- Job: the common hinge of five piano keys in a radio.
- Datum: the middle of the rod, x along it.
- It passes through two upright steel cheeks, 1 mm thick, whose outer faces are at x ±55 mm. Their holes are 4.16 mm.
- Five steel levers, each 1.5 mm thick with a 4.16 mm bore, swing 8° on it at x 0, ±18.5 and ±37 mm. Slots elsewhere keep them in place along x.
- It is pushed in from one side after the levers are in place, must not wander out, and must come out again for repair.
- Worst load: a hard push on one key makes its lever lift the rod with 52 N, at any of the five places.
- Greased, in a dry room; 50,000 a year.

The worst case is the middle lever lifting with 52 N between cheeks about 109 mm apart. The moment is 52 × 109 / 4 = 1,420 N·mm. A 4 mm rod sees 225 MPa, which cold-drawn 11SMnPb30 steel carries. A 3 mm rod would see 535 MPa and stay bent.

The rod is bright 4 mm bar, so its outside needs no turning and runs directly in the 4.16 mm holes. It is 116 mm long and stands 3 mm out of each cheek.

Near each end a groove, 0.65 mm wide and 3.2 mm in diameter, takes a standard E-clip. The grooves start 0.4 mm outside the cheeks, so the clips never bind. With clips rather than a head, the rod goes in or out from either side, and both ends take the same lathe program. Chamfers of 0.4 mm lead it through the seven holes. It is zinc plated.

CAD program (OpenSCAD, mm):

```openscad
// Pivot rod, drawn upright about its middle: z here is the brief's x.

$fn = 96;

ROD_D = 4;
ROD_L = 116;
ROD_CHAMFER = 0.4;
ROD_GROOVE = [3.2, 0.65];  // floor diameter, width
CHEEK_X = 55;
ROD_CLIP_X = CHEEK_X + 0.4;

eps = 0.01;

module rod() {
    hull() {
        cylinder(h = ROD_L, d = ROD_D - 2 * ROD_CHAMFER, center = true);
        cylinder(h = ROD_L - 2 * ROD_CHAMFER, d = ROD_D, center = true);
    }
}

// for E-clips DIN 6799 3.2
module groove() {
    translate([0, 0, ROD_CLIP_X])
        difference() {
            cylinder(h = ROD_GROOVE[1], r = ROD_D);
            translate([0, 0, -eps])
                cylinder(h = ROD_GROOVE[1] + 2 * eps, d = ROD_GROOVE[0]);
        }
}

difference() {
    rod();
    groove();
    mirror([0, 0, 1]) groove();
}
```
